- Ballast beneath the operator's floor of a narrow-aisle forklift. It helps to hold the rear down when a load hangs ahead of the front wheels.
- Must add at least 0.9 kN m about the load-wheel line, which lies 1,291 mm ahead of the datum wall.
- Datum: rear face of the cross wall, right face of the lengthwise partition, and the ground.
- The rear skirt's inner face is 456 mm behind the wall. The floor plate's underside is 246 mm above ground.
- A swivelling castor sweeps to within 147 mm of the partition.
- Keep 50 mm of ground clearance.
- The partition is 12.7 mm steel plate and can carry the weight.
- Sixty a year, used indoors.

Only weight and its distance from the wheels count here, so plain S235 is enough. The slab is flame-cut from 101.6 mm plate in one piece; a stack of thinner plates would need more cutting and welding.

It takes 450 of the 456 mm between wall and skirt, and reaches from 60 mm above ground to the floor plate, 186 mm. Its mass is 450 x 186 x 101.6 mm x 7.85 g/cm3 = 67 kg. The middle lies 1,519 mm behind the load wheels, so it adds 656 N x 1.519 m = 1.0 kN m.

Wall and skirt are both welded in before the slab is lowered between them. A flame cut through plate this thick can be 2 or 3 mm out, and a slab drawn at the full 456 mm wouldn't go in if it came out long. So it has 3 mm of play at each end. A slab that comes out too high can hang lower, as there are 10 mm to spare above the 50 mm of ground clearance.

The thickness leaves about 45 mm to the castor's sweep. The slab lies flat against the partition and is welded to it, so it needs no holes. Its corners have a 2 mm radius, and the cut edges are broken by hand before welding and painting.

The model, in build123d:

```python
"""Floor slab, drawn flat.

x runs to the rear, and the cross wall's rear face lies at x = 1518.7; y is the height above ground.
z runs toward the partition, which the slab meets at z = 101.6.
"""

from build123d import *

T6 = 6.35
T13 = 12.7
T25 = 25.4
T102 = 101.6
EDGE_BREAK, CORNER_R = 0.4, 2  # on the cut edges and outer corners that a hand meets
BODY_END = 2000
MID_WALL_X = 1506
REAR_SLAB_Z = (60, 455)
CASTOR_H = 240
ENGINE_X = MID_WALL_X + T13
FLOOR_Z = CASTOR_H + T6
END_PLAY = 3  # to the wall and to the skirt, as the flame cut can be 2 or 3 out


def outline(*corners, mode=Mode.ADD):
    """A polygon in the open sketch; a third number rounds that corner."""
    face = Face(Wire.make_polygon([c[:2] for c in corners]))
    for x, y, radius in (c for c in corners if len(c) == 3):
        face = face.fillet_2d(radius, [face.vertices().sort_by_distance((x, y, 0))[0]])
    add(face, mode=mode)


def rect(x0, x1, y0, y1, radius=0, mode=Mode.ADD):
    outline(*[(x, y, radius) if radius else (x, y) for x, y in ((x0, y0), (x1, y0), (x1, y1), (x0, y1))], mode=mode)


def break_edges(faces, *rounds):
    """In the open part: breaks the outline, windows and slots of these faces, and their round holes of these diameters."""
    edges = [edge for face in faces for edge in face.edges() if not edge.is_closed or round(2 * edge.radius, 2) in rounds]
    chamfer([edge for edge in edges if edges.count(edge) == 1], EDGE_BREAK)


def plate_faces(plate):
    """The underside and the top of a flat plate, or the ends of a sawn length."""
    flats = plate.faces().filter_by(Plane.XY).group_by(Axis.Z)
    return flats[0] + flats[-1]


with BuildPart() as slab:
    with BuildSketch():
        rect(ENGINE_X + END_PLAY, BODY_END - T25 - END_PLAY, REAR_SLAB_Z[0], FLOOR_Z, CORNER_R)
    extrude(amount=T102)
    break_edges(plate_faces(slab))

result = slab.part
```
